Lowest plate of a serving robot's chassis, tying drives, castor bridges and plinth together. Origin at the robot's middle; x sideways, y rearward.

Bolted on top:
- Bridge feet: M5 pairs 16 mm apart in y, at (±209, ±145).
- Drive pivots: M4, 40 x 22 pattern, at (±123, −95).
- Plastic sensor tongue: M4, 90 x 36, at (0, −100).
- Posts, M5 from below: (±228, ±112) and (±184, 88).

Keep clear:
- Castors sweep 49 mm radius about (±135, ±180).
- Wheels, 125 mm diameter and 32 wide, at x = ±200, y = 0, are removed outward and down.
- No steel between the front castors ahead of y = −130; magnetic sensors sit there.
- Two motors, 60 mm across, lie above the plate on the wheels' common axis. They need air and a way out downward.

The plinth's inside radius is 276 mm. If the robot heels, one pivot pushes up with 320 N. Wet floors. 120 a year.

Everything here is outline and holes, so I laser-cut one flat plate from mild steel S235, tap it and powder-coat it against mop water.

The disc has a 270 mm radius. One bay at the front clears both castors and removes the steel round the sensors; its rear edge is at y = −128. Two slots clear the rear castors. All use a 52 mm radius, 3 mm more than the castors sweep. The wheel openings, 136 mm long, run out through the rim so a wheel can leave sideways and down. A 220 x 80 mm opening in the middle cools the motors and lets them out.

The cut-outs leave a neck about 62 mm wide between wheel opening and front bay. At 4.76 mm thick, the heeling load gives 320 N x 59 mm / 234 mm³ = 81 MPa there, a third of yield. That thickness also gives the M4 and M5 screws about six to seven turns of thread, with no nuts underneath.

CAD program (build123d, mm):

```python
"""Floor plate."""

import math
from build123d import *

SIDES = (1, -1)  # left, right
CLEAR = {3: 3.4, 4: 4.5, 5: 5.5, 6: 6.6, 8: 9}
PLATE = 4.76
FLOOR_R = 270
PLINTH_POSTS = (456, 224)
MOTOR_X = 150
FLANGE_T = 6
PIVOT_Y = -95
SWING_X = MOTOR_X + FLANGE_T
SWING_EAR_X = 85
BRACKET_X = (SWING_X + PLATE + SWING_EAR_X) / 2
BRACKET_SCREWS = (40, 22)
SPRING_X = 184
SPRING_Y = 88
WHEEL_WELL = (160, 136, 226)  # width, length, middle; open to the rim, so that a wheel comes off from below
CASTOR_X = 135
CASTOR_Y = 180
CASTOR_WELL_R = 52
BRIDGE_Y = 145
BRIDGE_SCREWS = (418, 16)
HOLDER_Y = -100
HOLDER_SCREWS = (90, 36)


def grid(size, at=(0, 0)):
    """The four corners of a screw pattern."""
    return [(at[0] + sx * size[0] / 2, at[1] + sy * size[1] / 2) for sx in SIDES for sy in SIDES]


def through(points, d):
    """Round openings in the sketch that is being drawn."""
    with BuildSketch() as holes:
        with Locations(*points):
            Circle(d / 2)
    return holes.sketch


CASTORS_AT = [(sx * CASTOR_X, -sy * CASTOR_Y) for sy in SIDES for sx in SIDES]  # front left and right, rear left and right
SPRINGS_AT = [(s * SPRING_X, SPRING_Y) for s in SIDES]
BRACKET_HOLES = [p for s in SIDES for p in grid(BRACKET_SCREWS, (s * BRACKET_X, PIVOT_Y))]
BRIDGE_HOLES = [p for s in SIDES for p in grid(BRIDGE_SCREWS, (0, -s * BRIDGE_Y))]
HOLDER_HOLES = grid(HOLDER_SCREWS, (0, HOLDER_Y))

left, right, *rear = (Vector(p) for p in CASTORS_AT)
with BuildSketch() as bay:  # for the front castors; it keeps steel away from the guide sensor and the card reader
    Polygon(left, right, 2 * right, 2 * left, align=None)
    offset(amount=CASTOR_WELL_R)
with BuildPart() as plate:
    with BuildSketch() as outline:
        Circle(FLOOR_R)
        add(bay.sketch, mode=Mode.SUBTRACT)
        for castor in rear:
            SlotCenterPoint(1.5 * castor, castor, 2 * CASTOR_WELL_R, mode=Mode.SUBTRACT)
        with Locations(*[(s * WHEEL_WELL[2], 0) for s in SIDES]):
            RectangleRounded(*WHEEL_WELL[:2], 8, mode=Mode.SUBTRACT)
        fillet([v for v in outline.vertices() if abs(math.hypot(v.X, v.Y) - FLOOR_R) < 1e-6], 4)
        RectangleRounded(220, 80, 15, mode=Mode.SUBTRACT)  # air for the motors, and their way out
        for points, d in ((grid(PLINTH_POSTS) + SPRINGS_AT, CLEAR[5]), (BRIDGE_HOLES, 5), (BRACKET_HOLES + HOLDER_HOLES, 4)):
            add(through(points, d), mode=Mode.SUBTRACT)
    extrude(amount=PLATE)

result = plate.part
```
